The yoke hangs a prosthetic arm from a chest plate and a back plate, over a shoulder that rises 65 mm above the arm's pivot; 40 are needed a year. From the pivot's centre on the socket's outer face (x rearward, y toward the body, z up, mm), the chest plate turns on a 5 mm post at (-48.5, 110.5, 11.5), facing forward, 13 degrees up and 6 outward, and the back plate on another at (68, 80, 28), facing rearward and 13 degrees up; each has two opposite stop lugs, 85 degrees wide and 3 mm high between radii 5.5 and 9.2 mm, for 20 degrees of swing either way. The socket swings from 30 degrees back to 90 forward on an 8 mm journal, against a 45 by 35 mm cork ring and under a 34 mm cap, with 10 N m at its stops; 54 N hangs 47.5 mm inboard of its face, and an M5 cable-sheath end pushes with 100 N toward the spine, 25 mm up the back plate from its pivot, 8 mm nearer the spine and 12 mm off the plate's outer face.

Three pivots at odd angles, in one piece and in small numbers, make this a PETG print. It lies on the outer face of the shoulder disc, so the layers run along the stem. Only a ring 1 mm wide touches the bed there, and the stem lies 1.9 mm above it, so disc and stem are printed on support.

The stem stands about 52 mm from the hanging load: 54 N gives 2.8 N m, and 36 by 6.5 mm sees 11 MPa along the layers. The groove round the disc leaves 5.3 mm, which sees about 17. Over the shoulder the stem turns across the layers, so it thickens outward to 14 mm there. The stops' 10 N m adds 7 MPa at the stem's edges and twists this bend: 28 by 10 mm would see about 14 MPa of shear between the layers, where a PETG print bears some 15 to 20. That leaves too little in hand on a worn part; 28 by 14 mm sees about 7. The two legs are 5 mm thick and follow the plates.

Two lugs under the disc end the shoulder's swing. At 13.25 mm radius, 10 N m puts 377 N on each; 40 degrees of width gives 60 mm², so 6 MPa in shear and about 9 in bending. They cross the layers, hence their sloping feet. Arc slots round the plate pivots take the plates' lugs.

The sheath's anchor stands off the back leg. The leg widens into a web under it, and a tapered rib leads its moment down. A heat-set insert takes the M5 thread.

The model, in build123d:

```python
"""Yoke. The origin lies on the elbow's axis, so the brief's datum is at (0, -47.5, 318); the axes point the same ways."""

from build123d import *

GAP = 0.3  # sliding clearance of prints, a side
FAR = 120  # reach of cutters
PLATE_LEAN = 13
CHEST_YAW = 6
CHEST_PIVOT, BACK_PIVOT = (-48.5, 63, 329.5), (68, 32.5, 346)
PLATE_SWING = 20
ANCHOR_AT, ANCHOR_L, ANCHOR_W = (20, 25, 12), 12, 12  # the sheath's anchor, from the back pivot
ANCHOR_FOOT, ANCHOR_RIB = [(-8, 31), (-8, 9), (8, 4)], [(-34, 19), (-34, 13), (-6, 9), (12, 9)]
YOKE_T, YOKE_BEND, YOKE_STEM_W, YOKE_STEM_T = 5, 26, 36, 6.5
YOKE_CROWN, CROWN_T, YOKE_SPAN, YOKE_STEM_FRONT, YOKE_FOOT, YOKE_REACH, BACK_LUG_SLANT = 390, 14, (-14, 12), -9, 300, (-30, 70), 150  # the shoulder's stops twist the crown across its layers, hence its thickness
CHEST_BAND = [[(58, 321.5), (36, 330.5), (11, 349), (YOKE_SPAN[0], 378)], [(YOKE_SPAN[1], 384), (26, 368), (47, 351), (64, 341)]]
BACK_BAND = [[(27, 339), (4, 353), (-10, 368), (YOKE_SPAN[0], 382)], [(YOKE_SPAN[1], 390), (20, 383), (32, 377), (46, 374)]]
LUG_R, LUG_L, LUG_SLANT, LUG_IN, LUG_OUT, LUG_RING = 11.5, 25, 27, 0.5, 6.7, 14.5
POST_D, POST_HEAD, POST_SEAT = 5, (9, 1.5), 6
PLATE_STOP, PLATE_STOP_H = (5.5, 9.2, 85, (-90, 90)), 3  # a stop's lugs: inner and outer radius, width and places in degrees
SHOULDER_Z = 318
BOSS_R = 24
BOSS_OUT = 47.5
SLEEVE_D = 8
BRAKE_D, BRAKE_BORE, BRAKE_T, BRAKE_SQUEEZE = 45, 35, 1.5, 0.2  # cork rings of shoulder and elbow
DISC_GAP, DISC_Z, DISC_RIM_Z, DISC_CONE, DISC_GROOVE, CAP_R, CAP_TOP_Z = 0.8, 7.6, 7.9, (21.5, 9.2), 0.9, 17, 10.4  # heights above the socket's boss
CAP_HUB_R = 7.5
CAP_HUB_Z = 5
SHOULDER_STOP = (10, 16.5, 40, (-30, 150))
SHOULDER_STOP_H = 3.6
STOP_FOOT = 0.6
SHEATH_SEAT_Z = 69
LINE_D = 1.5
LINE_Y = 4.8
ROLLER_R = 5.5
INSERTS = {3: 4, 4: 6, 5: 6}  # heat-set inserts: length; the hole is d + 1
UP = (Align.CENTER, Align.CENTER, Align.MIN)


def facing(origin, way, x_dir=None):
    """A place whose z points that way."""
    return Plane(origin, x_dir=x_dir, z_dir=way).location


def sideways(x, y, z, way=-1):
    """A place whose z points to the outside of the arm (-1) or toward the body (1)."""
    return facing((x, y, z), (0, way, 0), (1, 0, 0))


def lengthways(x, y, z, way=-1):
    """A place whose z points along -x (-1) or x (1)."""
    return facing((x, y, z), (way, 0, 0), (0, 1, 0))


CHEST = Pos(CHEST_PIVOT) * Rot(Z=CHEST_YAW - 90) * Rot(X=90 - PLATE_LEAN)
BACK = Pos(BACK_PIVOT) * Rot(Z=90) * Rot(X=90 - PLATE_LEAN)
ANCHOR = BACK * Pos(ANCHOR_AT)  # x across the back, toward the sound shoulder
SHEATH_ENDS = [ANCHOR * lengthways(-ANCHOR_L, 0, 0), Pos(ROLLER_R, LINE_Y, SHEATH_SEAT_Z)]  # z points into the sheath
SHOULDER = sideways(0, -BOSS_OUT, SHOULDER_Z)


def turned(points):
    """A body of revolution about z through (radius, z) points."""
    return Solid.revolve(Face(Wire.make_polygon([(r, 0, z) for r, z in points])), 360, Axis.Z)


def ring_piece(inner, outer, start, end):
    arcs = [Edge.make_circle(r, start_angle=start, end_angle=end) for r in (inner, outer)]
    return Face(Wire([*arcs, *(Edge.make_line(arcs[0] @ t, arcs[1] @ t) for t in (0, 1))]))


def lugs(stop, swing=(0, 0), room=0):
    """A stop's lugs about the origin; with their swing and room at their sides, the slots in which they run."""
    inner, outer, width, places = stop
    return [ring_piece(inner - room, outer + room, a + swing[0] - width / 2, a + swing[1] + width / 2) for a in places]


def insert_hole(d, deeper=2):
    """The seat of a heat-set insert below z = 0, with room for the screw's tip."""
    depth = INSERTS[d]
    return turned([(0, 1), ((d + 1) / 2, 1), ((d + 1) / 2, -depth), (d / 2 + 0.2, -depth), (d / 2 + 0.2, -depth - deeper), (0, -depth - deeper)])


def shoulder_disc():
    """The yoke's disc, about the socket's boss: the seat of the cork below, rim, cone and the seat of the cap above."""
    bore, (cone_r, cone_z), cork_z = SLEEVE_D / 2 + 0.15, DISC_CONE, BRAKE_T - BRAKE_SQUEEZE
    inner, outer, cap, hub = BRAKE_BORE / 2 - GAP, BRAKE_D / 2 + GAP, CAP_R + GAP, CAP_HUB_R + GAP
    return turned([(bore, DISC_GAP), (inner, DISC_GAP), (inner, cork_z), (outer, cork_z), (outer, DISC_GAP), (BOSS_R, DISC_GAP), (BOSS_R, DISC_RIM_Z), (cone_r + DISC_GROOVE, DISC_RIM_Z), (cone_r + DISC_GROOVE, DISC_Z - 1),
                   (cone_r, DISC_Z - 1), (cone_r, DISC_Z), (cap + 1, cone_z), (cap, cone_z), (cap, DISC_Z), (hub, DISC_Z), (hub, CAP_HUB_Z), (bore, CAP_HUB_Z)])


def arch(y, out):
    """The room under the yoke's arch at y, grown by out: its legs lie along the two plates."""
    def leg(place, z):
        plane = Plane(place).offset(LUG_IN + 0.5 + out)
        n, o = plane.z_dir, plane.origin
        return o.X - (n.Y * (y - o.Y) + n.Z * (z - o.Z)) / n.X, z

    top, foot = YOKE_CROWN + CROWN_T * out / YOKE_T, YOKE_FOOT + out
    with BuildSketch(Plane.XZ.offset(-y)) as room:
        Polygon(leg(CHEST, foot), leg(BACK, foot), leg(BACK, top), leg(CHEST, top), align=None)
        fillet(room.vertices().group_by(Axis.Y)[-1], YOKE_BEND + out)
    return room.sketch.face().outer_wire()


def band(edges, way):
    """One leg of the yoke as seen from the front, drawn out toward the chest (-1) or the back (1)."""
    with BuildPart() as leg:
        with BuildSketch(Plane.YZ):
            with BuildLine():
                lower, upper = Spline(*edges[0]), Spline(*edges[1])
                Polyline(lower @ 1, (YOKE_SPAN[0], YOKE_CROWN + 2 * CROWN_T), (YOKE_SPAN[1], YOKE_CROWN + 2 * CROWN_T), upper @ 0)
                Line(upper @ 1, lower @ 0)
            make_face()
        extrude(amount=FAR, dir=(way, 0, 0))
    return leg.part


bend = BOSS_OUT + DISC_GAP + YOKE_SPAN[0]
outer, inner = (Solid.make_loft([arch(y, out) for y in (YOKE_REACH[0] - (out == 0), YOKE_REACH[1] + (out == 0))], ruled=True) for out in (YOKE_T, 0))
legs = band(CHEST_BAND, -1) + band(BACK_BAND, 1)
with BuildPart() as yoke:
    add(outer)
    add(inner, mode=Mode.SUBTRACT)
    add(legs, mode=Mode.INTERSECT)
    with BuildSketch(Plane.YZ):  # stem, which thickens over the point of the shoulder
        for r, crown, mode in ((bend + YOKE_STEM_T, YOKE_CROWN + CROWN_T, Mode.ADD), (bend, YOKE_CROWN, Mode.SUBTRACT)):
            with Locations((YOKE_SPAN[0], crown - r)):
                Circle(r, mode=mode)
                Rectangle(r, FAR, align=(Align.MAX, Align.MAX), mode=mode)
        with Locations((YOKE_SPAN[0], SHOULDER_Z)):
            Rectangle(FAR, FAR, align=(Align.MAX, Align.MIN), mode=Mode.INTERSECT)
    extrude(amount=YOKE_STEM_W / 2, both=True)
    with BuildSketch(Plane.XZ.offset(-YOKE_SPAN[0])):  # its front edge sweeps back to the crown
        Polygon((-YOKE_STEM_W / 2, YOKE_CROWN - bend), (YOKE_STEM_FRONT, YOKE_CROWN + CROWN_T + 1), (-YOKE_STEM_W, YOKE_CROWN + CROWN_T + 1), align=None)
    extrude(amount=FAR, mode=Mode.SUBTRACT)
    with Locations(SHOULDER):
        Cylinder(BOSS_R - 0.5, CAP_TOP_Z, align=UP, mode=Mode.SUBTRACT)
    add(SHOULDER * shoulder_disc())
    with BuildSketch(Plane(SHOULDER).offset(DISC_GAP)):  # swing stop
        add(lugs(SHOULDER_STOP))
    extrude(amount=-SHOULDER_STOP_H)
    with BuildSketch(Plane(SHOULDER).offset(DISC_GAP)):  # its lugs stand across the layers, on sloping feet
        add(lugs(SHOULDER_STOP))
        offset(amount=STOP_FOOT, kind=Kind.INTERSECTION)
    extrude(amount=-2 * STOP_FOOT, taper=45)
    x, y, z = ANCHOR_AT
    half = ANCHOR_W / 2
    head = [(x, y - half), (x, y + half), (x - ANCHOR_L, y + half)]
    with BuildSketch(Plane(BACK).offset(LUG_IN + 1)):  # the back leg widens into a web that carries the sheath's anchor
        Polygon(*ANCHOR_FOOT, *head, align=None)
    extrude(amount=LUG_OUT - LUG_IN - 1)
    with BuildPart():  # the cable pulls across the layers, so a tapered rib leads the anchor's moment into the leg
        with BuildSketch(Plane(BACK).offset(LUG_IN + 1)) as rib:
            Polygon(*ANCHOR_RIB, *head, (x - ANCHOR_L, y - half), align=None)
            fillet(rib.vertices().sort_by_distance((x - ANCHOR_L, y - half, 0))[0], 1.8)
        extrude(amount=z + half - LUG_IN - 1)
        rise = Vector(x - ANCHOR_L - ANCHOR_RIB[0][0], 0, z + half - LUG_OUT)
        split(bisect_by=Plane(BACK * facing((x - ANCHOR_L, 0, z + half), (rise.Z, 0, -rise.X))))
    line = LINE_D / 2 + 0.25  # the mouth flares, so that the cable can follow the strap
    add([ANCHOR * lengthways(0, 0, 0) * turned([(0, 0), (2 * line + 0.5, 0), (line + 0.4, 1), (line, 2.5), (line, ANCHOR_L), (0, ANCHOR_L)]), SHEATH_ENDS[0] * insert_hole(5, 0.6)], mode=Mode.SUBTRACT)
    for place, slant in ((CHEST, LUG_SLANT), (BACK, BACK_LUG_SLANT)):
        with BuildSketch(Plane(place * Pos(0, 0, LUG_IN) * Rot(Z=slant))) as lug:
            Rectangle(LUG_L + 3, 2 * LUG_R, align=(Align.MIN, Align.CENTER))
            fillet(lug.vertices().group_by(Axis.X)[-1], 4)
            Circle(LUG_R)
        extrude(amount=LUG_OUT - LUG_IN)
        with Locations(place * Pos(0, 0, LUG_OUT)):
            Cylinder(LUG_RING / 2, 1, align=UP)
        with Locations(place * Pos(0, 0, POST_SEAT)):
            Cylinder(POST_HEAD[0] / 2 + 0.8, YOKE_T, align=UP, mode=Mode.SUBTRACT)
            Cylinder(POST_D / 2 + 0.1, 3 * YOKE_T, mode=Mode.SUBTRACT)
        with BuildSketch(Plane(place * Rot(Z=slant))):
            add(lugs(PLATE_STOP, (-PLATE_SWING, PLATE_SWING), GAP))
        extrude(amount=PLATE_STOP_H + GAP, mode=Mode.SUBTRACT)

result = yoke.part
```
